In a robot hand, a small gearmotor pulls a finger's rod through a screw and a sliding nut. Design the screw. Heights are from the floor of the nut's pocket, positive toward the finger.

- Nut: M3 x 0.5, bronze, 8.5 mm long; its underside travels from 0 to 16.5. The pocket ends at 24.
- Between pocket and bearings the housing has a 3.4 mm hole.
- Two thrust ball bearings, 3 x 8 x 3.5, lie in an 8.5 mm bore. One rests on a housing face at -1.2. The gearhead's nose presses on the other from below, with its face at -9.2.
- The gearhead's output has a 3 mm D-shaped bore from -12.2 to -9.4, with its flat 1.03 off the axis.
- Load: 490 N pulling toward the finger, 0.156 N m of torque. The gearhead must take no thrust.
- The screw goes in from the gearhead's side, up into the nut.
- 2,400 a year.

The pull must end in the bearings, so the screw needs a shoulder between them. The housing face, the nose and two bearings of 3.5 leave 1 mm, and a collar 1 mm thick and 6.5 mm across fills it. It passes the 8.5 mm bore, so screw and collar can be one turned piece that enters from below.

The material is 42CrMo4, quenched and tempered, with a yield of 750 MPa. At the thread's root, 2.39 mm across, 490 N gives 110 MPa, and the torque adds 58 MPa of shear.

The thread reaches 22 mm above the floor. With the nut at the top of its travel, 5.5 mm are still engaged, and the end stays inside the pocket. Above and below the collar the journals are 2.97 mm, to run in the 3 mm bearings and output. The upper one runs on to the floor, where the thread starts: at 3.0 across, its last 1.2 mm would have no play in the upper bearing's bore as they pass through it. The M3 thread above, in 6g, is at most 2.98 across and passes. The tail ends at -12.0, just short of the bore's bottom, with a flat 1.0 off the axis and 2.8 long. Both ends have 0.3 mm lead-ins.

The model, in build123d:

```python
"""Lead screw."""

import math
from build123d import *

PLAY = 0.03  # taken off a turned shaft that runs
LEAD_IN = 0.3
SCREW_D = 3
SCREW_LONG = 22
COLLAR_D, COLLAR_T = 6.5, 1
SCREW_FLAT, SCREW_FLAT_L = 1, 2.8  # the flat that the gearhead drives: off the axis, long
SHOULDER = 1.2
THRUST_H = 3.5
NOSE_L = 3
COLLAR_Z = -SHOULDER - THRUST_H
NOSE_Z = COLLAR_Z - COLLAR_T - THRUST_H
MOTOR_Z = NOSE_Z - NOSE_L
Z = Vector(0, 0, 1)
ADD = Mode.ADD
CUT = Mode.SUBTRACT


def outline(*corners):
    """A polygon through (u, v) or (u, v, corner radius)."""
    points, edges, ends = [Vector(*c[:2]) for c in corners], [], []
    for k, corner in enumerate(corners):
        here = points[k]
        back, on = (points[k - 1] - here).normalized(), (points[(k + 1) % len(points)] - here).normalized()
        short = (corner[2] if len(corner) > 2 else 0) / math.tan(math.radians(back.get_angle(on)) / 2)
        ends.append((here + back * short, here + on * short, -back))
    for (a, b, way), (c, _, _) in zip(ends, ends[1:] + ends[:1]):
        if (b - a).length > 1e-6:
            edges.append(Edge.make_tangent_arc(a, way, b))
        if (c - b).length > 1e-6:
            edges.append(Edge.make_line(b, c))
    return Face(Wire(edges))


def panel(u0, u1, v0, v1, r=0):
    return outline((u0, v0, r), (u1, v0, r), (u1, v1, r), (u0, v1, r))


def along_z(sketch, start, end, mode=ADD):
    """Extrudes an (x, y) sketch."""
    extrude(Plane.XY.offset(start) * sketch, amount=end - start, dir=Z, mode=mode)


def turned(*profile, mode=ADD):
    """Revolves (radius, z) corners about z."""
    revolve(Plane.XZ * outline(*profile), Axis.Z, mode=mode)


length = SCREW_LONG

r, tail = SCREW_D / 2, MOTOR_Z + 0.2
journal = r - PLAY / 2
with BuildPart() as screw:
    turned((0, tail), (journal - LEAD_IN, tail), (journal, tail + LEAD_IN), (journal, COLLAR_Z - COLLAR_T), (COLLAR_D / 2, COLLAR_Z - COLLAR_T), (COLLAR_D / 2, COLLAR_Z),
           (journal, COLLAR_Z), (journal, 0), (r, 0), (r, length - LEAD_IN), (r - LEAD_IN, length), (0, length))  # the thread starts at the pocket's floor
    along_z(panel(SCREW_FLAT, SCREW_D, -SCREW_D, SCREW_D), tail, tail + SCREW_FLAT_L, CUT)

result = screw.part
```
